Fingers must be kept out of the place where a padded chain runs onto its idler at 80 m/min. There are two idlers a machine, so 80 guards a year, all alike.

Origin: the idler's axis with a new chain, at the beam's top; x points outward, y across.
- The guard is held by two M8 bolts at x −82, y ±20, on a plate whose top is z 8. It stays put while the idler moves up to 36 mm outward.
- The sprocket is 120 mm across. Round it, the pads sweep a radius of 82 mm.
- Chain pins reach from z 13.5 to 40, and the idler's screw head to z 41.4.
- Inward of the sprocket, the two chain runs leave 97 mm between their plates.
- Wood passes at y 81 on one machine side and at y −81 on the other, and the pads must reach it.
- On one machine side, a 6 mm pin at x 104, y 35 stands on the guard and leads a light funnel guide.
- Both idlers lie under the machine's hood. Its lids have safety switches, and the drives stop 0.2 s after a lid leaves its switch.

The guard must cover a moving idler from a fixed foot. It is one strip of 2 mm DC01, laser-cut and folded three times into foot, riser, roof and end wall.

Foot and riser are 86 mm wide, so they stand between the chain runs with 5.5 mm to spare on each side. The teeth enter the chain about 30 mm behind this gap, and ISO 13857 asks for 10 mm behind a slot that wide. A riser of 80 mm would leave 8.5 mm, which needs 80 mm behind it. The riser is 6 mm from the teeth of a new chain's idler.

The roof's underside is at z 45, 3.6 mm above the screw head. It widens to 120 mm, as wide as the sprocket, and so covers the run-on at both sides. Yet it stays 21 mm back from the wood, and the pads can grip.

The end wall stands at x 120. With the idler fully out, the pads reach 82 + 36 = 118 mm, which leaves 2 mm. It comes down to z 12, below the lowest pin. Toward it the roof tapers back to 86 mm.

The guard alone doesn't keep fingertips out. The pads' tops are at z 37, so 8 mm stay open under the roof's edge. The chains may therefore run only with the hood's lids shut and their switches working.

Both guards get the 6 mm pin hole, so there is only one part to make.

CAD program (build123d, mm):

```python
"""Idler guard. About the idler's axle, under the plate's two bolts. It leaves room for the take-up."""

from build123d import *

RIGHT = (1, 0, 0)
REAR = (0, 1, 0)
UP = (0, 0, 1)
CUT = Mode.SUBTRACT
CLEAR = {4: 4.5, 5: 5.5, 6: 6.6, 8: 9, 10: 11, 12: 13.5}  # ISO 273 clearance holes
SHEET = 2
REACH = 81
STRIP_T = 10
TENSION_T = 8
TENSION_BOLTS = [(-82, -20), (-82, 20)]
TAKE_UP = 36  # over two pitches; when it is used up, four links are taken out
NIP_W = 120
NIP_FOOT_W = 86  # leaves 5.5 to the chain's plates on each side, for ISO 13857
NIP_Z = 45
SPROCKET_D = 120
FUNNEL_PIN = (104, 35)
FUNNEL_PIN_D = 6


def across(axis, at):
    """Sketch plane square to an axis. Outlines on it are (y, z), (x, z) or (x, y)."""
    return {"x": Plane.YZ.offset(at), "y": Plane.XZ.offset(-at), "z": Plane.XY.offset(at)}[axis]


def sweep_along(sketch, axis, start, end, mode=Mode.ADD):
    extrude(sketch, end - start, dir={"x": RIGHT, "y": REAR, "z": UP}[axis], mode=mode)


def prism(axis, start, end, outline, mode=Mode.ADD):
    with BuildSketch(across(axis, start)) as section:
        Polygon(*outline, align=None)
    sweep_along(section.sketch, axis, start, end, mode)


def seat(point, way):
    """A place whose z points that way; its x stays along the machine where it can."""
    return Plane(point, x_dir=REAR if way[0] else RIGHT, z_dir=way).location


def seats(points, way):
    return [seat(point, way) for point in points]


def bosses(points, way, d, length, mode=Mode.ADD):
    if points:
        with Locations(*seats(points, way)):
            Cylinder(d / 2, length, align=(Align.CENTER, Align.CENTER, Align.MIN), mode=mode)


def drill(points, way, d, depth):
    bosses(points, way, d, depth, CUT)


def fold(axis, start, end, path, t=SHEET, radius=SHEET):
    """Brake-folded sheet. The path is one of its faces, and the metal lies to the left of it."""
    points = [Vector(p) for p in path]
    normals = [Vector(UP).cross(b - a).normalized() for a, b in zip(points, points[1:])]
    with BuildSketch(across(axis, start)) as section:
        with BuildLine():
            for depth in (0, t):
                last = points[0] + normals[0] * depth
                for p, m, n in zip(points[1:], normals, normals[1:]):
                    reach = radius + t if m.cross(n).Z > 0 else -radius
                    centre = p + (m + n) * (reach / (1 + m.dot(n)))
                    bend = [centre + way * (depth - reach) for way in (m, (m + n).normalized(), n)]
                    Line(last, bend[0])
                    ThreePointArc(*bend)
                    last = bend[-1]
                Line(last, points[-1] + normals[-1] * depth)
            for i in (0, -1):
                Line(points[i], points[i] + normals[i] * t)
        make_face()
    sweep_along(section.sketch, axis, start, end)


foot, x, end = TENSION_BOLTS[0][0] - 14, -SPROCKET_D / 2 - 6, REACH + TAKE_UP + 3
with BuildPart() as part:
    fold("y", -NIP_FOOT_W / 2, NIP_FOOT_W / 2, [(foot, TENSION_T), (x, TENSION_T), (x, NIP_Z), (end, NIP_Z), (end, STRIP_T + 2)])
    half = [(x + 4, NIP_W / 2), (end - 14, NIP_W / 2), (end - 4, NIP_FOOT_W / 2)]
    prism("z", NIP_Z, NIP_Z + SHEET, half + [(u, -v) for u, v in half[::-1]])
    drill([(*at, TENSION_T) for at in TENSION_BOLTS], UP, CLEAR[8], SHEET)
    drill([(*FUNNEL_PIN, NIP_Z)], UP, FUNNEL_PIN_D, SHEET)

result = part.part
```
